A camera looks out through an opening in a robot's blue front strip, and this part closes it. The strip is a 3 mm shell, curved lengthwise to an outside radius of 860 mm. From its lower edge the opening is 289 mm long, and widens from 118 to 140 mm, with 3.5 mm corners. Behind it, a lip follows the inside of the shell and reaches 6 mm into the opening all round. The camera sits on the centre line, 211 mm up. Shoppers shouldn't notice it or the parts round it, and may press on the middle with 120 N. The robot stays indoors; two a year are built.

The camera must see out while people don't see in, which a smoked, clear sheet does against a dark inside. Acrylic cuts cleanly by laser and bends hot, and a single curve of 860 mm radius needs only a simple form.

I take 3 mm sheet. Resting on the lip, it then lies flush with the strip and leaves no edge to pick at. A gap of 0.4 mm all round at the face lets it drop in. The ends are square to the curved sheet, so there the gap opens to 0.9 mm behind, which still leaves 5 mm of lip to bond to. The corners repeat the opening's 3.5 mm.

A press of 120 N across about 117 mm of width, taken by a strip as wide as that, bends it with 20 MPa. Acrylic breaks at about three times as much. It stays unpainted.

The model, in build123d:

```python
"""Window, drawn from the strip's foot: x runs across, y up the strip and z out of it. The opening's lower edge is at y = 169."""

from math import sqrt
from build123d import *

WALL = 3
STRIP_FOOT, STRIP_LEAN = (0, -414, 574), 4.5
STRIP_R, STRIP_Y, STRIP_Z = 860, -500, 835
WINDOW_ENDS, WINDOW_HALVES, WINDOW_R, WINDOW_GAP = (169, 458), (59, 70), 3.5, 0.4
UP = (0, 0, 1)
LEFT = (1, 0, 0)
STRIP_FRAME = Location(STRIP_FOOT, (90 - STRIP_LEAN, 0, 0))
STRIP_AXIS = (STRIP_FRAME.inverse() * Pos(0, STRIP_Y + STRIP_R, STRIP_Z)).position


def rounded(corners):
    """A polygon of corners (u, v) or (u, v, radius)."""
    with BuildSketch() as shape:
        Polygon(*[corner[:2] for corner in corners], align=None)
        for u, v, radius in (corner for corner in corners if len(corner) == 3):
            fillet(shape.vertices().sort_by_distance((u, v, 0))[0], radius)
    return shape.sketch


def both_sides(half):
    """The corners of a symmetric outline, from those of its +u half."""
    return [*half, *[(-corner[0], *corner[1:]) for corner in reversed(half)]]


def along_x(section, x0, x1, mode=Mode.ADD):
    """Extrudes a section drawn in (y, z) into the part being built."""
    extrude(Plane.YZ.offset(x0) * section, x1 - x0, dir=LEFT, mode=mode)


def along_z(section, z0, z1, mode=Mode.ADD):
    extrude(Plane.XY.offset(z0) * section, z1 - z0, dir=UP, mode=mode)


def disc(centre, radius):
    with BuildSketch() as shape:
        with Locations(centre):
            Circle(radius)
    return shape.sketch


centre = Vector(STRIP_AXIS.Y, STRIP_AXIS.Z)
ends = [Vector(y, centre.Y + sqrt(STRIP_R ** 2 - (y - centre.X) ** 2)) for y in (WINDOW_ENDS[0] + WINDOW_GAP, WINDOW_ENDS[1] - WINDOW_GAP)]
with BuildPart() as window:
    along_x(disc(centre, STRIP_R) - disc(centre, STRIP_R - WALL), -100, 100)
    along_x(rounded([tuple(point)[:2] for point in (centre, *[end * 2 - centre for end in reversed(ends)])]), -100, 100, Mode.INTERSECT)
    taper = (WINDOW_HALVES[1] - WINDOW_HALVES[0]) / (WINDOW_ENDS[1] - WINDOW_ENDS[0])
    sides = [(half - WINDOW_GAP + s * 10 * taper, end + s * 10) for half, end, s in zip(WINDOW_HALVES, WINDOW_ENDS, (-1, 1))]
    along_z(rounded(both_sides(sides)), 0, 120, Mode.INTERSECT)
    fillet([edge for edge in window.edges() if edge.length < 2 * WALL], WINDOW_R)

result = window.part
```
